- Holds the button cells of a night light inside a toy's head. 100,000 a year.
- Datum: the underside of the lamp's circuit board; sizes are downward or from the board's centre, in mm.
- Cells: three LR44 in a row, each 11.6 across and 5.4 long, with their common axis 11.5 down. With contacts and spring the row is 22 long, and the spring pushes with 5 N.
- Contacts: two strips, 7.4 wide, hang from the board at the ends of the row. The spring stands on one of them and is up to 8.2 long before the cells go in.
- Fixing points: two 2.2 mm screws pass up through the board, 14.5 either side of centre, across the row.
- Door: closes the cells from below. It has a tongue, 6 wide and 1.5 thick, at one end, and at the other a captive 2.2 × 8 mm screw with a 4 mm retaining clip.
- The toy's neck begins 27.8 down.
- Children must not reach the cells without a tool.

The cells hang from the board on their own contacts, so the case only has to box them in and back the contacts against the spring's 5 N. It is an ABS moulding with walls of about 1.5 mm round a bay 11.8 mm wide and 22 mm long.

Two ears lie flat against the board. The same two screws hold case and board, so changing the cells disturbs neither.

The bay has a ceiling 5.6 mm below the board, with a window at each end for the contacts. The longer one also lets the uncompressed spring through. The space above the ceiling is cored out from the board's side, and so is the boss for the door's screw, to avoid thick sections.

At one end an eye below the bay takes the door's tongue. At the other the boss has a pocket for the retaining clip, so the door shuts flush with its screw still in it. The eye's opening lies across the draw and costs one slide. The eye ends 21 mm down, clear of the neck.

The part in CadQuery (millimetres):

```python
"""Lamp case. It stays screwed to the board and to the crest, the toy's part above the board; the button cells come out through its door.

z points up. The board's underside lies at z = 142.3 and its centre at x = 0, y = 26; the row of cells runs along y.
"""

import math
import cadquery as cq

WALL = 1.5
RIB_DRAFT = 0.6
SMALL_PILOT = 1.7
SMALL_CLEAR = 2.4
CAPTIVE_LONG = 8
CLIP_D = 4
CLIP_T = 0.4
CREST_BASE = 149
LAMP_Y, LAMP_SCREW, LAMP_GAP, BOARD_T = 26, 14.5, 5.5, 1.2
LR44_D, LR44_H, LAMP_TONGUE, LAMP_BOSS = 11.6, 5.4, 6, 6.6
CELL_Z = 26.3
BOARD_LOW = 37.8
CONTACT_T = 0.3
CONTACT_WIDE = 7.4
CONTACT_DROP = BOARD_LOW - CELL_Z
CELL_SPRING, CELL_SPRING_LONG = {"wire": 0.5, "outer": 5, "active_coils": 4, "free_length": 8.2}, 5.2  # 5 N, and 3 on the shortest cells


def lean(degrees):
    return math.tan(math.radians(degrees))


def upright(at, z0, z1, d, draft=0.0):
    """A post along z at (x, y), d across at z0; a positive draft widens it along its way."""
    if not draft:
        return cq.Workplane("XY", origin=(*at, z0)).circle(d / 2).extrude(z1 - z0)
    long = abs(z1 - z0)
    cone = cq.Solid.makeCone(d / 2, d / 2 + long * lean(draft), long, cq.Vector(*at, z0), cq.Vector(0, 0, z1 - z0))
    return cq.Workplane(obj=cone)


def prism(x0, x1, y0, y1, start, end, draft):
    """The oblong drawn from start to end along z; a positive draft widens it on the way."""
    by = abs(end - start) * lean(draft)
    return (
        cq.Workplane("XY", origin=((x0 + x1) / 2, (y0 + y1) / 2, start))
        .rect(x1 - x0, y1 - y0)
        .workplane(offset=end - start)
        .rect(x1 - x0 + 2 * by, y1 - y0 + 2 * by)
        .loft(ruled=True)
    )


def block(x0, x1, y0, y1, z0, z1):
    return cq.Workplane("XY").box(x1 - x0, y1 - y0, z1 - z0, centered=False).translate((x0, y0, z0))


LAMP_TOP = CREST_BASE - LAMP_GAP
LAMP_UNDER = LAMP_TOP - BOARD_T
LR44_Z = LAMP_UNDER - CONTACT_DROP
LAMP_LOW, LAMP_CEILING = LR44_Z - LR44_D / 2 - 0.1, LR44_Z + LR44_D / 2 + 0.1
LAMP_BAY = [LAMP_Y + way * (1.5 * LR44_H + CELL_SPRING_LONG / 2 + CONTACT_T) for way in (-1, 1)]
LAMP_DOOR_AT = 0, LAMP_BAY[1] + LAMP_BOSS / 2 + 0.6
LR44_POLES = [(0, LAMP_BAY[0], 1, False), (0, LAMP_BAY[1], -1, True)]


def contact_window(x, y, way, sprung, ceiling):
    """A contact comes down through a bay's ceiling here, beside the end wall at y."""
    long = CELL_SPRING["free_length"] + 0.6 if sprung else 1.5
    return block(x - CONTACT_WIDE / 2 - 0.25, x + CONTACT_WIDE / 2 + 0.25, *sorted((y, y + way * long)), ceiling, ceiling + WALL)


def lamp_bay(wall=0.0):
    half = LR44_D / 2 + 0.1 + wall
    return -half, half, LAMP_BAY[0] - wall, LAMP_BAY[1] + wall


case = prism(*lamp_bay(WALL + 0.1), LAMP_UNDER, LAMP_LOW, -RIB_DRAFT)
case = case.union(upright(LAMP_DOOR_AT, LAMP_UNDER, LAMP_LOW, LAMP_BOSS + 0.4, -RIB_DRAFT))

# eye for the door's tongue
case = case.union(
    prism(
        -LAMP_TONGUE / 2 - 2, LAMP_TONGUE / 2 + 2,
        LAMP_BAY[0] - WALL + 0.1, LAMP_BAY[0] - 0.15,
        LAMP_LOW, LAMP_LOW - 2 * WALL - 0.6, -RIB_DRAFT,
    )
)

ears = (
    cq.Workplane("XY", origin=(0, LAMP_Y, LAMP_UNDER - WALL))
    .slot2D(2 * LAMP_SCREW + 7, 7)
    .pushPoints([(LAMP_SCREW, 0), (-LAMP_SCREW, 0)])
    .circle(SMALL_CLEAR / 2)
    .extrude(WALL)
)
case = case.union(ears)

case = case.cut(prism(*lamp_bay(), LAMP_CEILING, LAMP_LOW, RIB_DRAFT))

# It is cored from the board's side, over the bay's ceiling and over the door's screw.
case = case.cut(prism(*lamp_bay(), LAMP_CEILING + WALL, LAMP_UNDER + 1, RIB_DRAFT))
case = case.cut(upright(LAMP_DOOR_AT, LAMP_LOW + CAPTIVE_LONG - 0.5, LAMP_UNDER + 1, LAMP_BOSS - 2.8, RIB_DRAFT))

for pole in LR44_POLES:
    case = case.cut(contact_window(*pole, LAMP_CEILING))

# Room for a door's clip, and the hole for its screw.
case = case.cut(upright(LAMP_DOOR_AT, LAMP_LOW, LAMP_LOW + CLIP_T + 0.05, CLIP_D + 0.6))
case = case.cut(upright(LAMP_DOOR_AT, LAMP_LOW, LAMP_LOW + CAPTIVE_LONG - 0.5, SMALL_PILOT))

lamp_tongue_window = block(
    -LAMP_TONGUE / 2 - 0.15, LAMP_TONGUE / 2 + 0.15,
    -10, LAMP_BAY[0] + 0.5,
    LAMP_LOW - WALL - 0.35, LAMP_LOW,
)

result = case.cut(lamp_tongue_window)
```
